A tracked caravan mover has support rollers that turn on fixed 15 mm tubes. This part keeps a roller in its lane along the tube.

- Measured from the frame's outer wall, the face of the roller's bearing lies 22.5 mm away when the roller is hard against its inner stop. Leave 0.5 to 1 mm of float.
- Touch only the bearing's fixed inner ring, 15 to 17.9 mm across. Outside it the seal lies 0.3 mm back, and the turning ring's face starts at 21.5 mm.
- Side force in a skidding turn: about 370 N along the tube.
- At one roller a 3/8 inch drive chain passes above, its plates 10 mm from the tube's axis when taut. It can sag onto the part, which must not wear it.
- Wet grit gets in, and nobody will grease it.
- 9,000 a year.

The part is a plain spacer that a chain may rub, so I make it a loose acetal ring that can turn under the chain. Acetal needs no grease and doesn't rust.

It is 21.7 mm long, which leaves 0.8 mm of float in the 22.5 mm gap. The bore is 15.3 mm, free on the 15 mm tube. The outside is 18 mm: it covers the bearing's inner ring, stays clear of the turning ring, and leaves 1 mm under the taut chain. The wall is then 1.35 mm and its section 70 mm², so 370 N gives about 5 MPa, which is low for acetal.

At 9,000 a year the shape should need one set-up. It is drilled and parted off from 18 mm rod, whose own surface stays as the outside.

The model, in CadQuery:

```python
"""Roller sleeve."""

import cadquery as cq

FRAME_ROOM = (75, 193)  # between the walls
ROLLER_L = 95
ROLLER_PLAY = 0.8
ROLLER_SHIM_T = 0.5
ROLLER_Y = FRAME_ROOM[0] + ROLLER_SHIM_T
SLEEVE_D, SLEEVE_BORE, SLEEVE_Y = 18, 15.3, ROLLER_Y + ROLLER_L + ROLLER_PLAY / 2  # keeps a roller in its lanes, and turns under the chain's slack run
SLEEVE_L = FRAME_ROOM[1] - ROLLER_PLAY / 2 - SLEEVE_Y

sleeve = cq.Workplane("XY").circle(SLEEVE_D / 2).circle(SLEEVE_BORE / 2).extrude(SLEEVE_L)

result = sleeve
```
